- The last pinion in a servo's gear train: it drives the output gear and sees the highest tooth force in the train.
- Distances run along its axis from the outer face of the driving wheel's web.
- Driving wheel: web from 0 to 1.3 mm, with a 5.5 mm hole and 14 splines reaching in to 5.1 mm, shaped to the gaps of a 14-tooth, module 0.4 gear (20 degrees, shift +0.2).
- Output gear: 41 teeth, module 0.4, shift -0.2, axis 11.0 mm away, teeth from 1.65 to 6.95 mm.
- Runs on a fixed, hardened 1.5 mm pin between faces at -0.15 and 6.95 mm.
- Stall torque 0.40 N·m, both ways; about 380 rpm at most; greased.
- Bores this small cannot be ground or honed in the shop.
- Yearly need: 20,000.

Stall puts 0.40 / 0.0028 = 143 N on the teeth. Over the 5.25 mm of shared face that bends them at about 143 / (5.25 x 0.4 x 0.28) = 243 MPa, on flanks that also slide under load. I use 16MnCr5, hobbed and case-hardened.

The full teeth are 5.6 mm long and fill the space between the web and the next face, less 0.05 mm of play. Over the first 1.3 mm they are turned down to a 5.53 mm stub, which presses 0.03 mm tight into the wheel's hole. The splines take the torque: 151 N on 14 x 0.2 x 1.3 = 3.6 mm² is 42 MPa. A plain press fit would have to rely on friction.

The bore is 1.53 mm, cut before hardening because it cannot be corrected later. The 0.03 mm of play absorbs distortion. Lead-ins of 0.3 mm guide the pin.

The part in CadQuery (millimetres):

```python
"""Third pinion."""

import math
import cadquery as cq

LEAD_IN = 0.3
STAGES = [(0.3, 10, 50, 0.35, 0.9, 0.03),  # the same ratio and centres as 12 : 60 at module 0.25, which is finer than the finest hob
          (0.3, 10, 50, 0.35, 0.9, 0.02), (0.4, 14, 31, 0.2, 1, 0.02), (0.4, 14, 41, 0.2, 1, 0.02)]
PRESSURE_ANGLE = 20
PINIONS = [dict(module=m, count=small, shift=x, addendum=a, backlash=j) for m, small, large, x, a, j in STAGES]
PIN_D = 1.5
GEAR_BORE = PIN_D + 0.03  # running fit in the pinions, with room for what the quench and the wheel's press take
STUB_PRESS = 0.03
TOOTH_EDGE = 0.1
STUB_BORE = 5.5
STUB_LENGTH = 1.3
THIRD_PINION_FACE = 5.6


def tip_diameter(module, count, shift, addendum, **rest):
    return module * (count + 2 * addendum + 2 * shift)


def half_section(*points):
    """A turned profile from (diameter, z) corners."""
    return cq.Workplane("XZ").polyline([(d / 2, z) for d, z in points]).close()


def tooth_gaps(z, module, count, shift, backlash, **rest):
    """The gaps between involute teeth, up to height z; a tooth points along +x."""
    angle = math.radians(PRESSURE_ANGLE)
    pitch = module * count / 2
    base, root, top = pitch * math.cos(angle), pitch + (shift - 1.25) * module, pitch + (shift + 1.05) * module
    involute = lambda a: math.tan(a) - a
    half_tooth = (module * (math.pi / 2 + 2 * shift * math.tan(angle)) - backlash) / (2 * pitch) + involute(angle)
    half_gap = lambda r: math.pi / count - half_tooth + involute(math.acos(min(base / r, 1)))
    foot_r = root + 0.2 * module
    start = max(base, foot_r)
    radii = [start + (top - start) * (k / 4) ** 1.5 for k in range(5)]
    flank = [(r * math.cos(half_gap(r)), r * math.sin(half_gap(r))) for r in radii]
    opposite = [(x, -y) for x, y in reversed(flank)]
    foot = (foot_r * math.cos(half_gap(start)), foot_r * math.sin(half_gap(start)))

    outline = (
        cq.Workplane("XY")
        .moveTo(*flank[0])
        .spline(flank[1:], includeCurrent=True)
        .lineTo(top + module, 0)
        .lineTo(*opposite[0])
        .spline(opposite[1:], includeCurrent=True)
    )
    if foot_r < base:
        outline = outline.lineTo(foot[0], -foot[1])
    gap = outline.threePointArc((root, 0), foot).close().extrude(z).val()
    return cq.Workplane("XY").polarArray(0, 180 / count, 360, count).eachpoint(lambda loc: gap.moved(loc))


gear = PINIONS[3]
stub = STUB_BORE + STUB_PRESS
stub_length = STUB_LENGTH
face = THIRD_PINION_FACE
lead_in = LEAD_IN

tip, top, mouth = tip_diameter(**gear), stub_length + face, GEAR_BORE + 2 * lead_in
pinion = half_section(
    (GEAR_BORE, lead_in), (mouth, 0), (stub - 2 * TOOTH_EDGE, 0), (stub, TOOTH_EDGE), (stub, stub_length), (tip, stub_length),
    (tip, top - TOOTH_EDGE), (tip - 2 * TOOTH_EDGE, top), (mouth, top), (GEAR_BORE, top - lead_in)
).revolve(360, (0, 0, 0), (0, 1, 0))
pinion = pinion.cut(tooth_gaps(top, **gear))

result = pinion
```
